An exhibition humanoid stands on two fixed steel posts dressed as legs. This piece covers the heel. Origin: post centre at floor level, y backward.

- Post: 50 mm square, with an M4 thread in its rear face (y 25) at height 85.
- Floor plate: top at height 30. A foot plate on it reaches x ±45 and y 66; its screw heads rise to height 46.
- Toe cover: meets this piece at y 0, where it is 124 mm wide up to height 62, 118 at 92 and 100 at 108. It has M4 threads at x ±36, height 68.
- Ankle cover: already fitted, from height 98 up. It is 80 mm wide there, with its rear face at y 52 and rear corners cut 14 mm. Leave an even 1 mm gap.
- Battery box: fitted later on the floor plate, 200 mm high, with its front at y 150. It stands behind the whole of the left heel and the inner 18 mm of the right.
- It goes on and comes off from behind.
- Knocks from shoes; indoors; painted.
- 40 a year.

The heel carries nothing but itself and the toe cover, so it is a 3 mm shell, 4 to 4.5 mm thick where it slopes in above height 92. Forty a year in a faceted shape don't pay for a mould; it is sintered in PA12, filled and painted.

The underside is open and starts at height 31, so the shell slides over the foot plate from behind. A 14 mm boss lands on the post's rear face and takes one M4 screw. A 3 mm bulkhead at height 68 fits round the post with 0.6 mm a side and steadies two 13 mm bosses, whose screws pull the toe cover on. All three heads bear on 5 mm floors at the bottom of 8.5 mm wells that open at the heel, so one long key from behind reaches everything. On the left leg that holds only while the battery box is off: the toe cover's screw heads lie 70 mm down their wells, the box leaves 70 mm behind the heel, and a key long enough for them doesn't go in between. To take the left heel off, remove the box first.

The roof is cut to the ankle's outline grown by 1 mm, which gives the even gap.

CAD program (CadQuery, mm):

```python
"""Foot back."""

import cadquery as cq

WALL = 3
SEAM = 1
CLEAR = {4: 4.5}
HEAD_ROOM = {4: 8.5}


POST = 50
POST_PLAY = 0.6
LEG_SCREW_Z = 85
FOOT_ROWS = [(31, 62, -185, 80, 26), (62, 62, -182, 80, 26), (92, 59, -140, 76, 25), (108, 50, -86, 64, 20)]
ANKLE_ROWS = [(98, 40, -50, 52, 15), (165, 41, -54, 52, 15), (225, 45, -65, 51, 16), (285, 50, -71, 53, 18)]
FRONT_BEVEL, BACK_BEVEL = 0.62, 0.35
SHELL_TIES = (36, 68)  # x and height of the bosses that join the halves
BOSS = {4: 12}
BOSS_FLOOR = 5


def leg_solid(rows, inset=0):
    outlines = []
    for k, (z, half, front, back, facet) in enumerate(rows):
        z += 0.2 * inset * ((k == len(rows) - 1) - (k == 0))
        half, front, back, facet = half - inset, front + inset, back - inset, facet - 0.28 * inset
        bevel = BACK_BEVEL * (half + inset) - 0.6 * inset
        side = [(facet, front), (half, front + FRONT_BEVEL * (half - facet)), (half, back - bevel), (half - bevel, back)]
        points = [*side, *((-x, y) for x, y in reversed(side))]
        outlines.append(cq.Wire.makePolygon([cq.Vector(x, y, z) for x, y in points], close=True))
    return cq.Workplane(obj=cq.Solid.makeLoft(outlines, True))


def tie_spots():
    x, z = SHELL_TIES
    return [(x, z), (-x, z)]


def post_fittings(rows):
    """Bulkheads round the post and the bosses for the screws of a leg shell, as far out as the middle of its wall"""
    bulkhead = cq.Workplane("XY", origin=(0, 0, SHELL_TIES[1])).box(180, 180, WALL)
    post_boss = cq.Workplane("XZ", origin=(0, POST / 2, 0)).center(0, LEG_SCREW_Z).circle(BOSS[4] / 2 + 1).extrude(-65)
    tie_bosses = cq.Workplane("XZ").pushPoints(tie_spots()).circle((BOSS[4] + 1) / 2).extrude(95, both=True)
    return (
        bulkhead.union(post_boss)
        .union(tie_bosses)
        .intersect(leg_solid(rows, WALL / 2))
        .cut(cq.Workplane("XY").box(POST + 2 * POST_PLAY, POST, 300))
    )


def sunk_screws(size, seats, y, floor=BOSS_FLOOR, reach=160):
    """Clearance holes through the floor of each boss, and the wells that their heads go down."""
    clearance = cq.Workplane("XZ", origin=(0, y, 0)).pushPoints(seats).circle(CLEAR[size] / 2).extrude(-floor)
    wells = cq.Workplane("XZ", origin=(0, y + floor, 0)).pushPoints(seats).circle(HEAD_ROOM[size] / 2).extrude(-reach)
    return clearance.union(wells)


def make_foot_back():
    hollow = [(z - (WALL + 0.5) * (k > 1), *rest) for k, (z, *rest) in enumerate(FOOT_ROWS)]
    back_half = cq.Workplane("XY").box(200, 200, 300, centered=(True, False, True))
    return (
        leg_solid(FOOT_ROWS)
        .cut(leg_solid(hollow, WALL))
        .union(post_fittings(FOOT_ROWS))
        .intersect(back_half)
        .cut(sunk_screws(4, [(0, LEG_SCREW_Z)], POST / 2))
        .cut(sunk_screws(4, tie_spots(), 0))
        .cut(leg_solid(ANKLE_ROWS, -SEAM))
    )


result = make_foot_back()
```
